- Joins a sheet-steel lever to a valve stem. Datum: stem axis, heights from the valve's top face.
- Stem: 11 mm square with corners turned to 14.5 mm, from height 5 to 25.5.
- Lever: a channel, open below, with a round end of 28.5 mm inside diameter. Its roof is at 26.5, the inside bend radius is 4 mm, and the walls end at height 11. The two are welded from below.
- An M8 × 14 screw at height 17.5, square to the lever, reaches through a 9 mm notch in the wall and clamps on a flat of the stem.
- A fixed plate lies beneath, its top at height 3.
- Torque: 62 N m either way, without rattle.
- Damp surroundings; 20,000 pieces a year.

Welding settles the material: mild steel S235, turned from bright bar. At 28 mm across, the hub drops into the lever's round end with 0.25 mm all round. It runs from height 5 to the roof, 21.5 mm, so it covers the whole square. The lowest 6 mm stand below the lever's wall and give the fillet weld its corner.

A 3.5 mm chamfer at the top clears the bend inside the lever; without it the edge would foul the radius before the hub reached the roof.

The hole is first drilled to 11.4 mm, then broached to an 11.1 mm square, so the broach cuts only the corners. The 0.1 mm of play on the stem is taken up by the side screw, which has about 8.4 mm of thread in the wall. That thread is tapped after welding, when heat and spatter can no longer spoil it.

The part in CadQuery (millimetres):

```python
"""Hub. Its underside is z = 0 here, which is height 5 above the valve's top face."""

import cadquery as cq

LEVER_TOP = 30.5
LEVER_T = 4
ROOF_Z = LEVER_TOP - LEVER_T
HUB_D, HUB_Z = 28, 5
HUB_L, HUB_CHAMFER, HUB_PILOT_D, SOCKET = ROOF_Z - HUB_Z, 3.5, 11.4, 11.1
SCREW_D = 8
SCREW_Z = 17.5

socket = (
    cq.Workplane("XY")
    .rect(SOCKET, SOCKET)
    .extrude(HUB_L)
    .union(cq.Workplane("XY").circle(HUB_PILOT_D / 2).extrude(HUB_L))
)

screw = (
    cq.Workplane("XZ")
    .center(0, SCREW_Z - HUB_Z)
    .circle(SCREW_D / 2)
    .extrude(HUB_D)
)

hub = (
    cq.Workplane("XY")
    .circle(HUB_D / 2)
    .extrude(HUB_L)
    .edges(">Z")
    .chamfer(HUB_CHAMFER)
    .edges("<Z")
    .chamfer(0.5)
    .cut(socket)
    .cut(screw)
)

result = hub
```
